This arm guides the top of a steered front wheel on a patrol robot; with two in each robot, 120 are made a year. At its inner end it joins a steel pivot sleeve, 22.2 mm across and 98.8 mm long, whose axis is the datum. At 167 mm from that axis it holds a knurled press-in ball joint of 25 mm. A coil spring 45 mm across passes through the arm's plane; as the arm swings 12 degrees each way, the spring's centre moves between 54 and 63 mm from the pivot and it leans by up to 28 degrees. A kerb can load the ball joint with 1,430 N along the arm, and an obstacle with 490 N fore and aft. The arm works in spray and grit.

The spring passes right through the arm, so I make the arm a flat frame round it. Laser-cut S355 plate, 7.94 mm thick, gives that shape without tools and welds straight to the sleeve.

The window is 74 × 56 mm, centred 60 mm from the pivot. It leaves 5.5 mm on each side of the spring, and more than 6 mm at its ends when the spring leans most. The plate is 86 mm wide at the sleeve, which leaves a 15 mm leg on each side of the window. Under the fore-and-aft load each leg takes 245 N over half the window, 9 Nm, or 30 MPa. With the pull along the arm the total stays under 50 MPa.

From 85 mm out the sides run in to a nose of 21 mm radius, as the bending falls toward the ball joint. The joint's seat is reamed to 25 mm after laser cutting, since a press fit needs a truer hole than the laser leaves. Powder coating keeps off rust.

The model, in FreeCAD:

```python
"""Upper wishbone."""

import math

import FreeCAD as App
import Part
from FreeCAD import Vector

PIVOT_D = 22.225
PIVOT_X, KINGPIN_X, WISHBONE_T, WISHBONE_W = 65, 232, 7.94, 86
BALL_SEAT_D = 25
WISHBONE_L = KINGPIN_X - PIVOT_X

window_x = 60
window = (74, 56, 24)

half = WISHBONE_W / 2
bottom = -WISHBONE_T / 2

nose_r = 21
nose_x = WISHBONE_L + nose_r * math.cos(math.radians(75))
nose_y = nose_r * math.sin(math.radians(75))
nose_start = Vector(nose_x, -nose_y, bottom)
nose_end = Vector(nose_x, nose_y, bottom)
nose = Part.Arc(nose_start, Vector(WISHBONE_L + nose_r, 0, bottom), nose_end).toShape()
sides = Part.makePolygon([
    nose_end,
    Vector(85, half, bottom),
    Vector(PIVOT_D / 2, half, bottom),
    Vector(PIVOT_D / 2, -half, bottom),
    Vector(85, -half, bottom),
    nose_start,
])
outline = Part.Wire([nose] + sides.Edges)
part = Part.Face(outline).extrude(Vector(0, 0, WISHBONE_T))

length, width, corner_r = window
opening = Part.makeBox(length, width, WISHBONE_T, Vector(window_x - length / 2, -width / 2, bottom))
corners = [e for e in opening.Edges if e.BoundBox.ZLength > WISHBONE_T / 2]
opening = opening.makeFillet(corner_r, corners)

ball_seat = Part.makeCylinder(BALL_SEAT_D / 2, WISHBONE_T, Vector(WISHBONE_L, 0, bottom))

result = part.cut(opening).cut(ball_seat)
Part.show(result)
```
